- Ties one end of a calf strap to the inner side bar of a leg brace.
- The bar is flat, 20 mm wide and 5 mm thick, with two M5 threads 24 mm apart on its centre line. It leans 6.3° from upright, in toward the leg at its lower end.
- The strap is webbing, 38 mm wide and 1.5 mm thick, sewn in a loop. It runs level, with its middle at the height midway between the threads.
- It leaves forward and inward, at 45° to straight ahead, and must start clear of the bar's front edge.
- At the upper of the two calf straps, an M5 dome nut, 8 mm across flats, stands on the bar's centre line 24 mm below the strap's middle.
- Pull: 130 N m at the knee, 102 mm above the strap, makes 1.27 kN. Two ends at 45° share it, so 900 N here.
- Skin and clothing touch it; sweat.
- Two per brace, 40 a year.

A flat blank with one bend makes both faces: one on the bar, one in line with the strap. 5052-H32 sheet, 4 mm thick, bends without cracking at a 6 mm inside radius and resists sweat. Laser cutting needs no tool for 40 a year.

Because the bar leans and the strap runs level, a square bend would twist the webbing. The fold is therefore turned about 6° to the bar and bent by 45.3°, and the slot is turned about 9° to the fold. The middle of the fold lies 25 mm ahead of the bar's centre line.

The slot, 5 × 39.5 mm, takes the webbing with 1.5 mm to spare in width. The post in front of it is 7 mm wide. The arms beside the slot are only about 5 mm wide and cannot be counted on to hold its ends stiffly: the moment for that, 900 × 39.5 / 12, would put 178 MPa in them. As a beam free to turn at both ends it has 900 × 39.5 / 8 / (4 × 7² / 6) = 136 MPa, or 139 with its edges rounded, against a yield of about 193, of which about 160 is guaranteed. A 5 mm post would have 267 MPa and bend.

The foot bends over the bar's front edge. The inward part of the pull, 636 N, acts 15.8 mm ahead of that edge: 636 × 15.8 / (36 × 4² / 6) = 105 MPa, and the forward part adds 4. In 3 mm sheet post and foot would have 181 and 190 MPa, 13 and 19% above the guaranteed yield, and might bend at full load.

The screws are M5 × 10. They fill the 5 mm of thread in the bar, and their tips stand 1 mm out behind it, where the calf frame has holes for them.

The foot has two 5.5 mm holes and widens from 36 mm at the screws to 50 mm at the fold. Outer corners are rounded for skin and cloth. Under 900 N a sharp edge on the post can cut the webbing, so all edges are filed round to 0.5 mm on the flat blank, before it is bent. The model shows this at the slot, where the webbing turns, and leaves the other edges square.

The model, in build123d:

```python
"""Inner calf anchor.

The origin is the middle of the fold, on the face that lies against the bar; X runs forward, Y down along the fold, Z away from the leg.
The bars are given in the leg's frame: x to the wearer's right, y forward, z up from the knee.
"""

import math
from build123d import *

LOCK_BAR_W = 30
BAR_T = 5
TONGUE_X = 64.5  # middle of each hinge
FORK_GAP = 9.2  # tongue, the pin's collar, a washer, two bush flanges and 0.2 of play
FORK_X = TONGUE_X + FORK_GAP / 2  # inner face of the bar that closes the fork
M5_CLEAR = 5.5
INNER_THIGH_BAR = [(-FORK_X - BAR_T / 2, 36), (-FORK_X - BAR_T / 2, 192)]
OUTER_THIGH_BAR = [(TONGUE_X + BAR_T, 28), (TONGUE_X + BAR_T, 71), (94, 192)]
INNER_CALF_BAR = [(-TONGUE_X, -36), (-TONGUE_X, -42), (-36, -302)]
OUTER_CALF_BAR = [(FORK_X + BAR_T / 2, -70), (FORK_X + BAR_T / 2, -122), (52.5, -302)]
THIGH_BOLTS = [(bar, z) for z in (104, 173) for bar in (INNER_THIGH_BAR, OUTER_THIGH_BAR)]  # the lower two hold strap anchors too
STRAP_SLANT = 45
STRAPS = {"upper thigh": (144, 36), "lower thigh": (92, 0), "upper calf": (-102, 0), "lower calf": (-198, 19)}  # height, spare end
ANCHOR_T, ANCHOR_H, ANCHOR_PITCH, ANCHOR_EDGE = 4, 50, 24, 6
ANCHOR_FOLD_Y, ANCHOR_BEND_R = 25, 6
ANCHOR_ROUND = 0.5  # filed on all edges; drawn only at the slot, where the webbing turns
ANCHOR_WEB, ANCHOR_SLOT, ANCHOR_POST = 6.5, (5, 39.5), 7


def bar_plane(bar, z):
    """On a bar's inner face, facing out, with X forward."""
    side = math.copysign(1, bar[0][0])
    a, b = bar[:2] if abs(z) <= abs(bar[1][1]) else bar[-2:]
    slope = (b[0] - a[0]) / (b[1] - a[1])
    out = Vector(side, 0, -side * slope).normalized()
    return Plane(Vector(a[0] + slope * (z - a[1]), 0, z) - out * BAR_T / 2, (0, 1, 0), out)


def strap_bar(name, side):
    thigh, calf = (INNER_THIGH_BAR, INNER_CALF_BAR) if side < 0 else (OUTER_THIGH_BAR, OUTER_CALF_BAR)
    return thigh if STRAPS[name][0] > 0 else calf


def anchor_seat(name, side):
    """On a bar's outer face, between the two screws of a strap's anchor."""
    bar, z = strap_bar(name, side), STRAPS[name][0]
    if name == "lower thigh":
        return Plane(bar_plane(bar, THIGH_BOLTS[0][1]).offset(BAR_T).location * Pos(0, -side * ANCHOR_PITCH / 2))
    return bar_plane(bar, z).offset(BAR_T)


def anchor_fold(name, side):
    """An anchor's plate and its upright flange, each as a plane on the inner face: the origin is the middle of the fold, X runs on from it, Y along it."""
    seat = anchor_seat(name, side)
    corner, facing = seat.from_local_coords((ANCHOR_FOLD_Y, 0)), Vector(side * math.cos(math.radians(STRAP_SLANT)), math.sin(math.radians(STRAP_SLANT)))
    fold = seat.z_dir.cross(facing).normalized()
    return [Plane(corner, fold.cross(normal), normal) for normal in (seat.z_dir, facing)]


def anchor_bend(name, side):
    """The fold's angle, and how far it reaches to each side."""
    plate, flange = anchor_fold(name, side)
    angle = plate.z_dir.get_angle(flange.z_dir)
    return angle, ANCHOR_BEND_R * math.tan(math.radians(angle / 2))


def anchor_post(name, side):
    """On the flange's inner face, at the post's rear edge, with X level."""
    flange, reach = anchor_fold(name, side)[1], anchor_bend(name, side)[1]
    ahead = Vector(-side * math.sin(math.radians(STRAP_SLANT)), math.cos(math.radians(STRAP_SLANT)))
    web = (reach + ANCHOR_WEB + abs(flange.x_dir.Z) * ANCHOR_SLOT[1] / 2) / flange.x_dir.dot(ahead)
    return Plane(flange.origin + ahead * (web + ANCHOR_SLOT[0]), ahead, flange.z_dir)


def anchor_faces(name, side):
    """The outlines of plate and flange, in their planes."""
    (plate, flange), reach = anchor_fold(name, side), anchor_bend(name, side)[1]
    seat, post = (base.to_local_coords(plane.origin) for base, plane in ((plate, anchor_seat(name, side)), (flange, anchor_post(name, side))))
    skews = [math.degrees(math.atan2(plane.x_dir.dot(base.y_dir), plane.x_dir.dot(base.x_dir))) for base, plane in ((plate, anchor_seat(name, side)), (flange, anchor_post(name, side)))]
    on_plate, on_flange = (Pos(at.X, at.Y) * Rot(0, 0, skew) for at, skew in zip((seat, post), skews))
    half, foot, neck = ANCHOR_H / 2, ANCHOR_PITCH / 2 + ANCHOR_EDGE, LOCK_BAR_W / 2
    with BuildSketch() as base:
        corners = [(on_plate * Pos(x, y)).position for x, y in ((neck, foot), (-ANCHOR_EDGE, foot), (-ANCHOR_EDGE, -foot), (neck, -foot))]
        Polygon((-reach, half), *corners, (-reach, -half), align=None)
        fillet([base.vertices().sort_by_distance(corner)[0] for corner in corners[1:3]], ANCHOR_EDGE)
        with Locations([on_plate * Pos(0, up * ANCHOR_PITCH / 2) for up in ((-1, 1) if skews[0] else (-1, 0, 1))]):  # only a fold square to its bar gets a third hole, in the middle; this one is skew
            Circle(M5_CLEAR / 2, mode=Mode.SUBTRACT)
    with BuildSketch() as eye:
        corners = [(on_flange * Pos(ANCHOR_POST, y)).position for y in (-half, half)]
        Polygon((reach, half), (reach, -half), *corners, align=None)
        fillet([eye.vertices().sort_by_distance(corner)[0] for corner in corners], 4)
        with Locations(on_flange):
            RectangleRounded(*ANCHOR_SLOT, 1, align=(Align.MAX, Align.CENTER), mode=Mode.SUBTRACT)
    return base.sketch, eye.sketch


name = "lower calf"
side = -1

(base, eye), (angle, reach) = anchor_faces(name, side), anchor_bend(name, side)
with BuildPart() as piece:
    extrude(base, ANCHOR_T, dir=(0, 0, 1))
    with BuildSketch(Plane.YZ.offset(-reach)):
        Rectangle(ANCHOR_H, ANCHOR_T, align=(Align.CENTER, Align.MIN))
    revolve(axis=Axis((-reach, 0, -ANCHOR_BEND_R), (0, 1, 0)), revolution_arc=angle)
    flange = Plane.XY.rotated((0, angle, 0))
    extrude(flange * eye, ANCHOR_T, dir=flange.z_dir)
    rims = [wire.edges() for face in piece.faces() for wire in face.inner_wires()]
    fillet([edge for rim in rims if len(rim) > 1 for edge in rim], ANCHOR_ROUND)  # the slot's rims; a screw hole's is a single circle

result = piece.part
```
